Air that has passed a robot vacuum's filter leaves through a notch in the filter frame and a port in the bin's front wall, and dusty air must not slip into the gap between the two. Measured from the port's lower edge and its middle, the port is 96 mm wide and 6 mm high, and the frame's notch is as wide and open from 0.9 mm up to the frame's rim at 8.3 mm, where a foam seal on the bin's lid closes the top. The frame's face reaches 9 mm below the datum and 57 mm to either side, with 2 mm corners, and stands 1.4 mm from the wall. Users lift the frame out for cleaning; 50,000 a year at 2,700 Pa.

Only three sides need a seal, since the lid's foam closes the fourth. So this is a U, open at the top, cut from foam sheet.

A thickness of 2 mm in a 1.4 mm gap gives a 30% squeeze, enough to seal without pushing the frame askew. The inner edge follows the port, 96 mm wide and starting at its lower edge, so no foam hangs in the airflow. The web is 5 mm on all three sides. That makes the piece 106 mm wide, and it still lies wholly on the flat of the frame's face, inside its rounded corners.

The two legs end 8.2 mm up, 0.1 mm below the frame's rim, so that they meet the lid's seal but don't hold the lid off. The gasket is glued to the frame and comes out with it, where it can be wiped.

The model, in build123d:

```python
"""Filter gasket."""

from build123d import *

INTAKE_X = 50
BIN_Z = (27, 64.6)
OUTLET_Z = (56.3, 62.3)


def upright(face):
    return face if face.normal_at().Z > 0 else -face


def outline(corners, radius=0):
    face = upright(Face(Wire.make_polygon([(x, y, 0) for x, y in corners])))
    return face.fillet_2d(radius, face.vertices()) if radius else face


FILTER_GASKET = (2 * INTAKE_X - 4, BIN_Z[1] - OUTLET_Z[0], 5, 2)


def filter_gasket_corners():
    """Open at the top, where the lid's gasket closes it."""
    long, high, web, _ = FILTER_GASKET
    half = [(long / 2 + web, -web), (long / 2 + web, high - 0.1), (long / 2, high - 0.1), (long / 2, 0)]
    return [*half, *[(-x, y) for x, y in half[::-1]]]


with BuildPart() as gasket:
    extrude(outline(filter_gasket_corners(), 1), FILTER_GASKET[3], dir=(0, 0, 1))

result = gasket.part
```
